A vacuum gripper lifts cartons with twelve suction cups. Your part carries the cups and closes the air channels above them. The datum is the gripper's centre.

Above lies a manifold, 224 × 160 mm, with open channels in its underside and an O-ring round them on a 186 × 114 mm loop. The cups' M6 stems, with a sealing ring each, screw in from below on a grid of four by three, 56 mm apart in x and 48 in y. Eight M4 screws come down through the manifold at x = ±34 and ±102, y = ±75. Four more go up into it at x = ±102, y = ±24.

The cartons pull with 210 N, downward or sideways. The gripper's weight counts against the payload, and its outline must not exceed the manifold's. 400 a year.

This is a lid and a thread carrier in one, so a flat plate will do. It is 6061 aluminium, milled, drilled and tapped, 224 × 160 mm like the manifold, with 4 mm corners, and painted.

Twelve cups share 210 N, or 17.5 N each, so strength doesn't set the thickness. The M6 stems do: 6 mm gives them six full turns of thread. The plate then weighs about 0.6 kg, and a thicker one would only take from the payload.

The stem holes go right through into the channels, so each stem draws its air directly and no cross drilling is needed. All twelve lie inside the O-ring's loop.

The M4 holes all lie outside it, where they can't leak. The eight along the long edges are tapped, and the four at the ends are Ø4.5 clearance holes for the screws from below.

CAD program (CadQuery, mm):

```python
"""Cup plate."""

import cadquery as cq

CLEAR = {3: 3.4, 4: 4.5, 5: 5.5, 6: 6.6, 8: 9, 10: 11, 16: 17.5}
MANIFOLD, CUP_PLATE = (224, 160, 10), 6
CUP_GRID = (56, 48, 4, 3)
STEM_THREAD = 6
PLATE_SCREWS = [(x, y) for x in (-102, 102) for y in (-24, 24)]  # from below
EDGE_SCREWS = (68, 150, 4, 2)

plate = (
    cq.Workplane("XY")
    .box(*MANIFOLD[:2], CUP_PLATE, centered=(True, True, False))
    .edges("|Z")
    .fillet(4)
    .faces(">Z")
    .workplane(origin=(0, 0, CUP_PLATE))
    .rarray(*CUP_GRID)
    .hole(STEM_THREAD)
    .faces(">Z")
    .workplane(origin=(0, 0, CUP_PLATE))
    .pushPoints(PLATE_SCREWS)
    .hole(CLEAR[4])
    .faces(">Z")
    .workplane(origin=(0, 0, CUP_PLATE))
    .rarray(*EDGE_SCREWS)
    .hole(4)
)

result = plate
```
